- Presses on a machine deck from above while a clamping key pulls from below, so that the deck is gripped between them.
- Datum: the deck's top, which has a slot 22 mm wide.
- The part hangs under a tailstock's steel base plate, whose underside is 25 mm above the deck. Unclamped, it must clear the deck by 0.2 mm.
- The key passes up through it: 130 mm along the slot, 42 mm across, with 8 mm corners, moving 1.5 mm up and down.
- Clamping force 80 kN; keep the pressure on the deck under 15 MPa.
- The key also pushes along the slot with 9.6 kN.
- The clearance must run true to the tailstock's sliding shoes.
- Two per machine, 60 a year.

A plain block with a pocket does this. It is sawn from S235 flat bar to 160 x 90 mm, slotted 2 mm small all round, and welded under the base. Only then are its face and its pocket milled to size, in one set-up with the shoes' seats, because welding would spoil 0.2 mm gaps set beforehand. Finished, it is 24.8 mm thick.

The pocket is 130.4 x 42.4 mm with 8.2 mm corners: 0.2 mm all round lets the key slide but takes up its push almost at once.

Less the pocket and the deck's slot, about 8,280 mm² presses on the deck: 80 kN gives 9.7 MPa. The end walls are 14.8 mm thick. As a beam held at both ends, one takes the key's 9.6 kN with 9,600 × 42/8 = 50 N m, or 56 MPa, which S235 bears easily.

The model, in FreeCAD:

```python
"""Lock pad. z is measured up from the floor, 420 mm below the deck's top; x runs along the slot."""

import FreeCAD as App
import Part
from FreeCAD import Vector

DECK_TOP = 420
TAIL_BASE_Z = (445, 470)
LOCK_PAD = (80, 45)
LOCK_GAP = 0.2
KEY_HALF = (65, 21)
KEY_CORNER = 8


def block(half, z, r=0):
    x, y = half
    box = Part.makeBox(2 * x, 2 * y, z[1] - z[0], Vector(-x, -y, z[0]))
    if r:
        uprights = [e for e in box.Edges if e.BoundBox.ZLength > 1]
        box = box.makeFillet(r, uprights)
    return box


def key(z, play=0):
    return block([half + play for half in KEY_HALF], z, KEY_CORNER + play)


z = (DECK_TOP + LOCK_GAP, TAIL_BASE_Z[0])
pad = block(LOCK_PAD, z).cut(key(z, 0.2))

result = pad
Part.show(result)
```
